- Holds a 50 W motor on the side of a robot's forearm, and lets it slide to tension a toothed belt.
- Datum: motor axis at mid-travel, on the forearm's side face. x runs along the belt, away from the driven pulley.
- Motor: 20 mm pilot, four M3 threads on a 30 mm circle at 45°. It hangs through a 43 mm opening in the forearm.
- Forearm: M3 threads at (-26.5, 0), (26.5, 0) and (0, 26.5).
- Slide needed: 1.5 mm each way along x.
- The belt's near edge runs 7 mm above the side face, with strands about 8 mm either side of y = 0.
- On the -y side a cover's inner wall stands 28 mm from the axis.
- Belt pull from motor torque: up to 60 N.
- Dry, enclosed. 1,500 a year.

The plate needs stiffness in little height and has only through features. I laser cut it from 3.04 mm S235 sheet and zinc plate it.

Three slots, 3.4 mm wide with 3 mm of travel, all lie along the belt, so the motor moves straight when it is tensioned. The slot toward the driven pulley sits midway between the strands, where a driver still reaches its screw with the belt on. There is no fourth screw on the -y side: at 26.5 mm its head would reach 29.3 mm, and the cover stands at 28.

A 20.3 mm hole centres the motor on its pilot, and four 3.4 mm holes fix it. With button heads, plate and screw stand 4.7 mm high and pass 2.3 mm under the belt.

Three M3 at about 2.2 kN each hold 3 x 2,167 x 0.15 = 975 N by friction, far above the 60 N from the motor. The outline tapers to the slots, with 6 mm corner radii.

CAD program (CadQuery, mm):

```python
"""J5 motor plate."""

import cadquery as cq

SHEET = 3.04
CLEAR = 3.4  # clearance hole for M3

# 50 W motor
PILOT = 20
PCD = 30
COUNT = 4

TENSION_TRAVEL = 3
J5_PLATE_SLOTS = [(-26.5, 0), (26.5, 0), (0, 26.5)]
J5_PLATE = [(-34, -6), (-14, -17), (14, -17), (34, -6), (34, 6), (8, 32), (-8, 32), (-34, 6)]

plate = (
    cq.Workplane("XY")
    .polyline(J5_PLATE)
    .close()
    .extrude(SHEET)
    .edges("|Z")
    .fillet(6)
)

# Tension slots, motor pilot and motor screws
plate = (
    plate.faces(">Z")
    .workplane(origin=(0, 0, 0))
    .pushPoints(J5_PLATE_SLOTS)
    .slot2D(TENSION_TRAVEL + CLEAR, CLEAR)
    .cutThruAll()
    .faces(">Z")
    .workplane(origin=(0, 0, 0))
    .hole(PILOT + 0.3)
    .faces(">Z")
    .workplane(origin=(0, 0, 0))
    .polarArray(PCD / 2, 45, 360, COUNT)
    .hole(CLEAR)
)

result = plate
```
